- Connects a ball nut to the carriage of a vertical lift.
- Datum: the screw's axis, and the upper face of the nut's flange.
- Nut: body 36 mm in diameter, rising 41 mm above the flange. Six M5 screws come up through the flange on a 47 mm circle, at 45, 90, 135, 225, 270 and 315° from the forward direction.
- Carriage: an upright plate whose back is 33 mm ahead of the axis, with 6.6 mm holes at ±28 mm, 10 and 30 mm up.
- Force along the screw: about 350 N steadily, downward from the carriage; 2,000 N at peak, either way.
- At the top of the stroke a cross bar stands 29 mm behind the axis and a bearing block 46 mm above the flange. Brackets on the carriage begin 52 mm to each side.
- Volume: 100 a year.

Peak force acts 33 mm from the carriage, so the joint sees 2,000 × 0.033 = 66 N m. Shared over the two screw rows, that pulls each screw of the further row with about 1 kN, which M6 takes easily.

The part is a block of 6061-T6, 57 × 76 × 40 mm, milled, bored and anodised. It sits on top of the nut's flange. The platform's weight therefore presses the two together, and the six M5 screws only work when the force reverses.

The 36 mm bore centres the nut. Behind it 6 mm of wall remain, which puts the back 24 mm from the axis and 5 mm clear of the cross bar. In front there are 15 mm. The four M6 threads are 14 mm deep and stand at ±28 mm, beside the bore and clear of the M5 holes. The rear corners are chamfered 10 mm.

The model, in build123d:

```python
"""Nut housing."""

import math
from functools import cache
from types import SimpleNamespace as Sizes
from build123d import *

PITCH = {2: 0.4, 2.5: 0.45, 3: 0.5, 4: 0.7, 5: 0.8, 6: 1, 8: 1.25, 10: 1.5, 12: 1, 16: 1.5}  # M12 and M16 are the fine threads of switches and glands
RAIL_X = -257
RAIL = Sizes(w=23, h=22, waist=16.6, sink=9, top=40, gap=5.5, block=(84, 58, 48), holes=35)
CARRIAGE_X = RAIL_X + RAIL.top
SCREW_X = -250
NUT = Sizes(d=36, l=51, flange=58, t=10, flat=44, pcd=47, z=719, angles=(45, 90, 135, 225, 270, 315))
NUT_HOUSING = (57, 76, 40)
NUT_SCREWS = [(y, z) for y in (-28, 28) for z in (10, 30)]


def outline(points, plane=Plane.XY):
    """A face through corners (u, v). A third number breaks the corner: a chamfer, or a radius if it is negative."""
    with BuildSketch() as sketch:
        with BuildLine():
            Polyline(*[p[:2] for p in points], close=True)
        make_face()
        for u, v, size in [p for p in points if len(p) == 3]:
            corner = sketch.vertices().sort_by_distance((u, v, 0))[0]
            chamfer(corner, size) if size > 0 else fillet(corner, -size)
    face = sketch.face()
    return plane * (face if face.normal_at().Z > 0 else -face)


def mirrored(points):
    """Corners on one side of the u axis, followed by their mirror images."""
    return points + [(p[0], -p[1], *p[2:]) for p in reversed(points) if p[1]]


def polar(pcd, angles):
    return [(pcd / 2 * math.cos(math.radians(a)), pcd / 2 * math.sin(math.radians(a))) for a in angles]


def facing(at, way, x=None):
    """A place whose z axis points along way."""
    return Plane(at, x_dir=x, z_dir=way).location


def at_height(z, spots, down=False):
    return [facing((*spot, z), (0, 0, -1 if down else 1)) for spot in spots]


class Cutter(BasePartObject):
    """Takes a turned shape out of the piece at each of the current locations."""

    def __init__(self, points):
        face = Face(Wire.make_polygon([(d / 2, 0, z) for d, z in points]))
        super().__init__(Solid.revolve(face, 360, Axis.Z), mode=Mode.SUBTRACT)


class Tapped(Cutter):
    """A thread, plain at its major diameter; a blind one is drilled three pitches deeper."""

    def __init__(self, m, depth, blind=True):
        core, end = m - PITCH[m], depth + 3 * PITCH[m]
        super().__init__([(0, 0.3), (m, 0.3), (m, -depth), *([(core, -depth), (core, -end), (0, -end - 0.3 * core)] if blind else [(0, -depth)])])


@cache
def make_nut_housing():
    deep, wide, high = NUT_HOUSING
    front = CARRIAGE_X - SCREW_X
    with BuildPart() as housing:
        extrude(outline(mirrored([(front, wide / 2), (front - deep, wide / 2, 10)])), high)
        Hole(NUT.d / 2)
        with Locations(*at_height(0, polar(NUT.pcd, NUT.angles), down=True)):
            Tapped(5, 12)
        with Locations(*[facing((front, y, z), (1, 0, 0)) for y, z in NUT_SCREWS]):
            Tapped(6, 14)
    return housing.part


result = make_nut_housing()
```
